Under a drone's frame, the left and right legs stand in plastic brackets that tend to spread at the bottom when the aircraft lands. This member ties one such pair together. From the centre plane, the brackets' inner faces are 55 mm to each side, and each has a round socket of 18.3 mm bore, 12 mm deep, on an axis 24 mm below the frame plate. A 2 g landing with a full tank pulls the brackets apart with up to 710 N. It is washed daily and sees crop chemicals. Each aircraft has two pairs of legs, so 200 are needed a year.

The load is a straight pull, so a plain tube is enough: drawn 6061, 18 mm outside with a 1 mm wall, sawn to length and anodised. Its 53 mm² of metal sees 13 MPa at 710 N.

The length is 134 mm, the 110 mm between the brackets plus both socket depths. The tube bottoms at each end and so sets the brackets' spacing during assembly.

It is bonded in. The 0.3 mm of play in the sockets leaves room for adhesive, and each joint has about 680 mm² of surface, so the bond carries 1 MPa. That saves cross holes in a thin tube and in the plastic round it.

The part in FreeCAD (millimetres):

```python
"""Leg brace, drawn on end along z. z = 0 is one end, 67 mm from the centre plane between the brackets."""

import FreeCAD as App
import Part
from FreeCAD import Vector

LEG_D = 18
THIN_WALL = 1  # the tube's wall
BRACKET_X = (55, 95)
BRACE_IN = 12

BRACE_L = 2 * (BRACKET_X[0] + BRACE_IN)
d = LEG_D
wall = THIN_WALL
length = BRACE_L

outer = Part.makeCylinder(d / 2, length)
bore = Part.makeCylinder(d / 2 - wall, length)
piece = outer.cut(bore)

result = piece
Part.show(result)
```
